Between a toy puppy's head and its left ear sits a short stub: the ear hangs on it, and the rod that lifts the ear slides through it.

Distances run outward from the head's middle plane along the stub's axis, in mm.

- Head: front and back shells close on the stub. Each has half of a rib, 38.6 to 40.4 out, with a window 8.1 square, turned 38 degrees from plumb with the shells' seam, whose top leans forward. Behind the rib, 2 deep, there is room 11.6 wide across the seam and 8.5 along it. Outside it the opening is round, 15.4 across.
- Ear: a 2 mm steel pin lies fore and aft, 44.8 out and 6.6 above the axis. The ear's lugs grip it from 3.3 to 6 on each side of the axis and swing 45 degrees.
- Rod: 3.6 square on the stub's axis, turned by the same 38 degrees. It slides 8 and meets the ear 50.3 out. It should be guided from about 31 out.

A child may pull the ear with 90 N in any direction, as low as 55 below the axis. 100,000 a year.

The closing shells can hold the stub without a screw. Its neck is 8 mm square and fills the window, so it cannot turn. A flange behind the rib, 11.2 mm wide, and a round body in front, 15.2 mm across, stop it both ways.

The stub is moulded in ABS. A 90 N pull straight out at the pin acts 6.6 mm above the axis and puts about 12 MPa on the neck, with its 4 mm hole. Lower on a hard ear it puts more, as the ear meets the head and levers on its pin. On such an ear the same pull fore or aft at 55 mm twists the neck with 5 N m, about 50 MPa in shear. ABS stands about 25 MPa in shear, so the neck misses the limit by a factor of two. The pin's knuckle misses it by far more: the pull lies 61.6 mm below the pin, and its 5.5 N m press on the knuckle's ends with over 400 MPa. So the ear's designer is asked to keep only the lugs hard, to 5 mm from the pin at most, below it and outward alike, and to mould the rest round them in soft TPE of about 60 Shore A, with a wall of 1.8 mm. The rod meets the ear from 6.6 to about 13 mm below the pin, so a hard pad lies there in the TPE, apart from the lugs. The ear then trails after the pull, which keeps a lever of 5 mm: 0.45 N m at the pin, about 35 MPa on the knuckle, which ABS just bears, as it yields at about 45, and hardly any twist on the neck. The TPE's own stiffness adds to the load on the knuckle, so the first ears must be pulled fore and aft with 90 N to show that it holds. The stub is drawn to suit such an ear: up to its end, 3.2 mm out from the pin, it leaves the lugs room to 2.7 mm below the pin, and 0.2 mm beside the knuckle. There the lugs reach 2.5 mm down at most, and the TPE stays off their undersides and inner faces.

The pin turns in a knuckle 6.2 mm wide and 4.8 mm across, with a 2.2 mm bore. The body is cut away on both sides of it for the ear's lugs.

The rod's guide starts 31 mm out and runs through to the stub's end at 48 mm. It is 3.8 mm square at the inner end and opens outward by 0.6 degrees, so the slide that moulds it can draw. The lower part of the body is hollowed round the guide to avoid a thick lump.

CAD program (CadQuery, mm):

```python
"""Left ear stub."""

import math
import cadquery as cq

NECK_LEAN = 38
EAR_OUT = 44.8
EAR_DROP = 6.6
DRAFT = 1
PLAY = 0.1
CORE_PIN_DRAFT = 0.6
PIN_BORE_R = 1.1
EAR_LUG = (3.2, 6)
EAR_KNUCKLE = 2.4
STUB_R, STUB_END = 7.6, 48
STUB_KEY, STUB_WING, STUB_RIB, STUB_CORE_R = 4, 5.6, (38.6, 40.4), 3.5  # half widths of its square neck and of the flange behind the rib
ROD = 3.6
ROD_GUIDE = 31


def slope(degrees):
    return math.tan(math.radians(degrees))


def leaning(z):
    """A workplane at height z, turned square to the head's seam."""
    return cq.Workplane("XY", origin=(0, 0, z)).transformed(rotate=(0, 0, NECK_LEAN))


def guide_outline(z, by):
    """The square round the push rod at height z, moved outward."""
    width = ROD + 2 * PLAY + 2 * by
    return leaning(z).rect(width, width).val()


def hollow_outline(z, by):
    """The open ring round the guide at height z, moved outward with sharp corners."""
    outer, inner, edge = STUB_R - 1.6 + by, STUB_CORE_R - by, 1.5 + by
    x_out = math.sqrt(outer**2 - edge**2)
    x_in = math.sqrt(inner**2 - edge**2)
    return (
        cq.Workplane("XY", origin=(0, 0, z))
        .moveTo(-x_out, edge)
        .threePointArc((0, -outer), (x_out, edge))
        .lineTo(x_in, edge)
        .threePointArc((0, -inner), (-x_in, edge))
        .close()
        .val()
    )


def drafted(outline, z, length, draft):
    """The outline at z, widening by the draft over this length."""
    wires = [outline(z, 0), outline(z + length, length * slope(draft))]
    return cq.Workplane(obj=cq.Solid.makeLoft(wires, True))


def stub_bore():
    """The square guide for the push rod, and the hollow round it."""
    guide = drafted(guide_outline, ROD_GUIDE - 0.5, 30, CORE_PIN_DRAFT)
    hollow = drafted(hollow_outline, STUB_RIB[1] + 2.2, 10, DRAFT)
    return guide.union(hollow)


def stub_key(half_width, start, end):
    """Square to the head's seam; the two corners next to the mould's parting are cut off."""
    reach = STUB_KEY / math.cos(math.radians(NECK_LEAN))
    limits = cq.Workplane("XY", origin=(0, 0, start)).rect(2 * STUB_R, 2 * reach).extrude(end - start)
    return leaning(start).rect(2 * half_width, 2 * STUB_KEY).extrude(end - start).intersect(limits)


def disc(foot, top):
    """A round plate whose two faces lean towards its rim."""
    lean = (STUB_R - STUB_CORE_R + 1) * slope(3)
    return (
        cq.Workplane("XZ")
        .polyline([
            (0, foot),
            (STUB_CORE_R - 1, foot),
            (STUB_R, foot + lean),
            (STUB_R, top - lean),
            (STUB_CORE_R - 1, top),
            (0, top),
        ])
        .close()
        .revolve(360, (0, 0), (0, 1))
    )


def make_left_ear_stub():
    """Drawn from the left about its axis, from the dog's middle."""
    inner, outer = STUB_RIB[0] - PLAY / 2, STUB_RIB[1] + PLAY / 2
    flange = disc(inner - 1.5, inner).intersect(stub_key(STUB_WING, inner - 2, inner))
    stub = disc(outer, STUB_END).union(flange).union(stub_key(STUB_KEY, inner - 0.5, outer + 0.5))

    side = ROD / 2 + 1.05  # half the guide's outer width, inward of the flange
    guide = (
        cq.Workplane("XY", origin=(0, 0, ROD_GUIDE))
        .circle(STUB_CORE_R)
        .extrude(inner - 1 - ROD_GUIDE)
        .intersect(leaning(ROD_GUIDE - 1).rect(2 * side, 2 * side).extrude(inner - ROD_GUIDE + 1))
    )
    stub = stub.union(guide)

    for s in (-1, 1):  # room for the ear's lugs
        room = cq.Workplane("XY").box(10, 10, 10).translate(
            (s * (EAR_LUG[0] - PLAY + 5), EAR_DROP - EAR_KNUCKLE + 4.7, EAR_OUT - EAR_KNUCKLE + 4.7)
        )
        stub = stub.cut(room)

    hinge = cq.Workplane("YZ", origin=(0, EAR_DROP, EAR_OUT))
    knuckle = hinge.circle(EAR_KNUCKLE).extrude(EAR_LUG[0] - PLAY, both=True)
    pin = hinge.circle(PIN_BORE_R).extrude(8, both=True)
    return stub.union(knuckle).cut(pin).cut(stub_bore())


result = make_left_ear_stub()
```
